Under a lifting platform run two upright arms, 8 mm thick, with their inner faces 50 mm each side of the centre line. Your part joins them partway along and gives the platform's plate something to be screwed to.

The plate is 6 mm thick and lies on the arms' top edges. It has two countersunk M6 holes, 32 mm each side of the centre, for screws 16 mm long. The arms may be notched from above by up to 12 mm to let the part in; it must not stand above them.

When the platform is down, the plate's underside stops 22 mm above two chassis legs, whose inner edges are 104 mm each side of the centre. Your part hangs lower than the plate, so end it at least 25 mm short of the legs, to spare fingers. The worst load is 80 kg set 150 mm off centre, which tips the plate over one arm and pulls up on the far screw with 800 N. Dry indoor use; 200 a year.

A plain flat bar does this: 40 × 10 mm 6061, sawn to length and tapped. It needs no milling, and the arms' notches hold it square for welding.

At 130 mm long it passes each arm by 7 mm, which leaves a ledge for the weld. Its ends stay 39 mm short of the legs, well over the 25 asked.

The 10 mm thickness comes from the screws. Through a 6 mm plate, a 16 mm screw has 10 mm left, and the bar gives it a thread over that whole length. The bar lies flush with the arms' top edges, so the plate rests on all three.

The 800 N act 22 mm from one arm's middle, over a span of 108 mm: 14 N·m. Beside the M6 hole 34 mm of width is left, so the stress is 25 MPa. That is low enough for welded 6061.

The part in CadQuery (millimetres):

```python
"""Cross bar."""

import cadquery as cq

SIDES = (1, -1)  # left, right


def both(points):
    """The points on the left, then their images on the right."""
    return [(x, side * y) for side in SIDES for x, y in points]


BAR_T = 10  # thickness; the next line has the bar's x in the whole lifter (not used here), its width, length, and screws about its middle
CROSS_BAR = (544, 40, 130, both([(0, 32)]))
THREAD = 6

bar = CROSS_BAR

result = (
    cq.Workplane("XY")
    .box(bar[1], bar[2], BAR_T, centered=(True, True, False))
    .faces(">Z")
    .workplane(origin=(0, 0, BAR_T))
    .pushPoints(bar[3])
    .hole(THREAD)
)
```
